The chamber of an enclosed 3D printer needs a floor in two halves, 80 pieces a year, that keeps hands and draughts out from below and carries only its own weight and fallen scraps. From the machine's centre, a 30 mm wide bearer crosses the middle, the end beam begins at 932 mm with a slot line at 947 mm, and the side beams begin at 587 mm with slot lines at 602 mm; a door strike lies on the floor at the end beam, with two M5 screws 30 mm apart. The lift drives are already in place, standing 847 to 917 mm along and from 483.5 mm outward, with brackets above them that reach in to 830 mm, and each half has to enter through a front opening 902 mm wide and 1534 mm high.

Since the floor carries almost nothing, I use flat 1.52 mm 5052-H32 sheet, cut by laser and powder-coated. A half weighs about 4.7 kg, and one person can handle it.

It rests 28 mm deep on the side and end beams and 14.5 mm on the bearer, with a 1 mm seam between the halves. At 959.5 mm long it is wider than the front opening, so it goes in tilted and is swung down.

The two outer corners are cut away round the lift drives. The cut-outs stay 2 mm clear of the drives' inner ends. At the side beam they begin 828 mm from the centre, so the sheet also passes the brackets by 2 mm on its way down.

Plain cut-outs, from 828 mm to the sheet's end, would leave the floor open beside each drive: a slot 19 mm wide toward the centre and one 15 mm wide toward the end beam, both about 105 mm long, which let in fingers and draughts. So the sheet comes to 2 mm from the drive on both sides: its edge lies at 845 mm as far as 575 mm outward, short of the brackets, which begin at 577 mm, and a tongue from 919 mm to the sheet's end runs outward to 555 mm. The holes that remain at the side beam, 19 x 12 mm and 15 x 32 mm, are plugged with closed-cell foam, the second one round the lift motors' cables.

Four M5 screws hold it: one in each side beam, and two at the end that it shares with the door strike. The outline is symmetrical front to back, so the same piece, turned round, makes the other half.

The part in build123d (millimetres):

```python
"""Floor panel."""

import math
from build123d import *

PANEL = 1.52
CLEAR = {3: 3.4, 4: 4.5, 5: 5.5, 6: 6.6, 8: 9}
LOW = (Align.CENTER, Align.CENTER, Align.MIN)
CUT = Mode.SUBTRACT


def cells(count, grid):
    return [(k - (count - 1) / 2) * grid for k in range(count)]


FRAME_X, FRAME_Y = 992, 647  # the profiles' outer faces
GRID, POST = 30, 60  # the profiles' grid, and the width of posts and beams
OUTER_SLOT, INNER_SLOT = GRID / 2, POST - GRID / 2  # from a profile's outer face
INNER_X, INNER_Y = FRAME_X - POST, FRAME_Y - POST
SEAM = 1
FLOOR_HOLES = [(300, -INNER_Y - OUTER_SLOT), (300, INNER_Y + OUTER_SLOT)] + [(INNER_X + OUTER_SLOT, y) for y in cells(2, GRID)]
LEDGE_X = 830
LIFT_X, LIFT_Y = 882, FRAME_Y - INNER_SLOT
LIFT_CENTRES = 84.5
BRIDGE_LONG = 70  # the lift drives' width along x


def rounds(d, z0, z1, points=((0, 0),), plane=Plane.XY, mode=Mode.ADD):
    """Cylinders from z0 to z1 over a plane."""
    with Locations(*[Location(plane) * Pos(u, v, min(z0, z1)) for u, v in points]):
        Cylinder(d / 2, abs(z1 - z0), align=LOW, mode=mode)


def bores(d, z0, z1, points=((0, 0),), plane=Plane.XY):
    rounds(d, z0, z1, points, plane, CUT)


def outline(points, plane=Plane.XY):
    """A sketch through corners (u, v) or (u, v, radius)."""
    corners = [tuple(p[:2]) for p in points]
    turning = sum(a[0] * b[1] - a[1] * b[0] for a, b in zip(corners, corners[1:] + corners[:1]))
    with BuildSketch(plane) as sketch:
        Polygon(*(corners if turning > 0 else corners[::-1]), align=None)
        for radius in sorted({p[2] for p in points if len(p) > 2}):
            round_ones = [p[:2] for p in points if len(p) > 2 and p[2] == radius]
            fillet([v for v in sketch.vertices() if any(math.dist((v.X, v.Y), p) < 1e-5 for p in round_ones)], radius)
    return sketch.sketch


def flat(corners, t, *holes, windows=()):
    """A flat piece: its outline, holes as (diameter, points), and windows."""
    with BuildPart() as sheet:
        extrude(outline(corners), t)
        for window in windows:
            extrude(outline(window), t, mode=CUT)
        for d, points in holes:
            bores(d, 0, t, points)
    return sheet.part


x, y = LEDGE_X - 2, LIFT_Y - LIFT_CENTRES - 36  # notched round the lift drives
near, far = LIFT_X - BRIDGE_LONG / 2 - 2, LIFT_X + BRIDGE_LONG / 2 + 2  # 2 clear of the drives on both sides
step, tongue = LIFT_Y - 27, INNER_Y - 32  # short of the brackets, and of the motors' cables; foam plugs the holes that remain
half = [(SEAM / 2, INNER_Y + 28, 2), (x, INNER_Y + 28, 2), (x, step, 2), (near, step, 2), (near, y, 2)]
half += [(far, y, 2), (far, tongue, 2), (INNER_X + 28, tongue, 2)]

result = flat(half + [(a, -b, r) for a, b, r in half[::-1]], PANEL, (CLEAR[5], FLOOR_HOLES))
```
